A flat servo lead passes through the side of a small plastic case and needs something to hold and protect it there. The lead has three 1.1 mm cores side by side, 3.3 mm wide in all.

The wall is 1.0 mm thick. Its slot is 4.6 mm long, 2.25 mm high at the open end, and narrows by 3 degrees a side toward the closed end. The lead runs through the middle of the slot, its width along the slot's length. The slotted shell slides over the grommet from the closed-end side, and the next shell shuts the open end. Inside, a circuit board leaves 1.2 mm behind the wall. Just past the slot's open end, a round sleeve in the next shell leaves only 0.9 mm. Screw bosses above and below the slot leave 3.1 mm of height between them, with 0.4 mm fillets where they meet the wall.

Owners tug the lead when they unplug it, and it bends where it leaves the case. The solder joints inside must not feel either. Use is dry, at -10 to 60 °C. One per servo, 20,000 servos a year.

A pull on the lead has to end at the wall, not at the solder. I mould the grommet in TPU directly onto the lead, so it bonds to the cores and cannot slide along them.

The neck follows the slot's 3-degree wedge but is 2.6 mm high at the wide end, 0.35 mm more than the slot. Closing the case squeezes it tight. Inside, a flange of 6.6 x 3.1 mm overlaps the slot on all sides and takes the tug. It is 0.8 mm thick, which leaves 0.4 mm to the board and 0.1 mm to the sleeve. Its height just fills the room between the bosses. Its long edges press up to 0.2 mm into the fillets there, where the soft TPU gives way.

Outside, a boot 1.6 mm long tapers by 12 degrees, so the lead's bend starts gradually and not at the wall's edge. The lead lies in the mould's parting plane at mid-height.

CAD program (OpenSCAD, mm):

```openscad
// Lead grommet. Its origin is in the middle of the wall; the lead runs along x.

$fn = 96;
eps = 0.01;

REAR_SEAM = 15.7;
EDGE_R = 0.3;
END_WALL = 1.0;
RIB = 0.8;
LEAD_D = 1.1;
LEAD_WEB = 0.6;
LEAD_Y = 18;
GROMMET_W = 2 * (LEAD_Y - REAR_SEAM);
GROMMET_H = 2.6;
GROMMET_WEDGE = 3;
FLANGE_W = 6.6;
FLANGE_H = 3.1;
FLANGE_T = 0.8;
BOOT_W = 5.2;
BOOT_L = 1.6;
BOOT_TAPER = 12;

// The section of the flat lead: three cores and the webs between them.
module lead_outline() {
    for (i = [-1:1])
        translate([i * LEAD_D, 0])
            circle(d = LEAD_D);
    square([2 * LEAD_D, LEAD_WEB], center = true);
}

// The section of the wall, narrower towards +y.
module wedge_outline() {
    wide = GROMMET_H / 2;
    narrow = wide - GROMMET_W * tan(GROMMET_WEDGE);
    polygon([
        [-GROMMET_W / 2, -wide],
        [GROMMET_W / 2, -narrow],
        [GROMMET_W / 2, narrow],
        [-GROMMET_W / 2, wide]
    ]);
}

module flange() {
    linear_extrude(FLANGE_T)
        offset(r = EDGE_R)
            square([FLANGE_W - 2 * EDGE_R, FLANGE_H - 2 * EDGE_R], center = true);
}

module boot() {
    hull()
        for (x = [-1, 1], y = [-1, 1])
            translate([x * (BOOT_W / 2 - RIB), y * (FLANGE_H / 2 - RIB), 0])
                cylinder(h = BOOT_L, r1 = RIB, r2 = RIB - BOOT_L * tan(BOOT_TAPER));
}

module grommet() {
    rotate([90, 0, 90])
        difference() {
            union() {
                // the wall section runs slightly into the flange and the boot
                linear_extrude(END_WALL + 2 * eps, center = true)
                    wedge_outline();
                translate([0, 0, -END_WALL / 2 - FLANGE_T])
                    flange();
                translate([0, 0, END_WALL / 2])  // the boot eases the lead's bend
                    boot();
            }
            linear_extrude(2 * (END_WALL + BOOT_L), center = true)
                lead_outline();
        }
}

grommet();
```
